Between the lever arm and the blade's tail of a pair of loppers runs a member that pushes the blade shut with up to 10 kN. It joins two bolts 43.2 mm apart, each with a round 10.88 mm shoulder that turns in the neighbouring plate, then a square neck 8.38 mm across that must not turn in this member, and an M8 nut on a 16 mm washer; the middle of the driven plates lies 2.35 mm in front of this member's face. When the jaws are shut, the edge of the fixed jaw passes 11.6 mm from the centre of the blade's bolt, and the tool is used wet and sappy, at 50,000 a year.

The push is off-centre, and that matters more than the push itself. With 4.76 mm strip the offset is 2.35 + 2.38 = 4.73 mm. At the 17 mm waist, bending gives 10,000 × 4.73 / 64 = 740 MPa and compression another 124 MPa. Mild steel would yield, so I take C45 and harden it to a yield above 1,000 MPa.

The ends are 21 mm across. They carry the whole washer and pass the fixed jaw with 1.1 mm to spare. Radii of 30 mm lead from the ends into the waist.

Square holes of 8.5 mm key the bolts. Their corners have 2.4 mm radii, which ease the stress and leave a ring of face for the round shoulder to clamp on. The bar is blanked, the squares are drilled and broached, and it is then hardened and zinc plated. Plating leaves hydrogen in steel this hard, which can crack it, so the bar is baked at about 200 °C straight afterwards. The bolts' shoulders leave play between it and the driven plates, so it needs no grinding.

The part in CadQuery (millimetres):

```python
"""Link."""

from math import cos, dist, radians, sin
import cadquery as cq


def polar(length, angle, start=(0, 0)):
    return start[0] + length * cos(radians(angle)), start[1] + length * sin(radians(angle))


SPREAD, CRANK = 19.5, 28.5
B = (-8, -35)
C = (56, -22.5)
D = polar(CRANK, -SPREAD, B)
STRIP = 4.76
EYE = 10.5
LINK_WAIST = 17
LINK_KEY = 8.5
KEY_R = 2.4


def dog_bone(span, waist, thickness):
    eyes = cq.Workplane("XY").rarray(span, 1, 2, 1).circle(EYE).extrude(thickness)
    return (
        cq.Workplane("XY")
        .rect(span, waist)
        .extrude(thickness)
        .union(eyes)
        .edges("|Z")
        .edges(cq.selectors.BoxSelector((-span / 2, -waist, 0), (span / 2, waist, thickness)))
        .fillet(30)
    )


span = dist(C, D)
waist = LINK_WAIST
key = LINK_KEY
thickness = STRIP

keys = (
    cq.Workplane("XY")
    .rarray(span, 1, 2, 1)
    .rect(key, key)
    .extrude(thickness)
    .edges("|Z")
    .fillet(KEY_R)
)

result = dog_bone(span, waist, thickness).cut(keys)
```
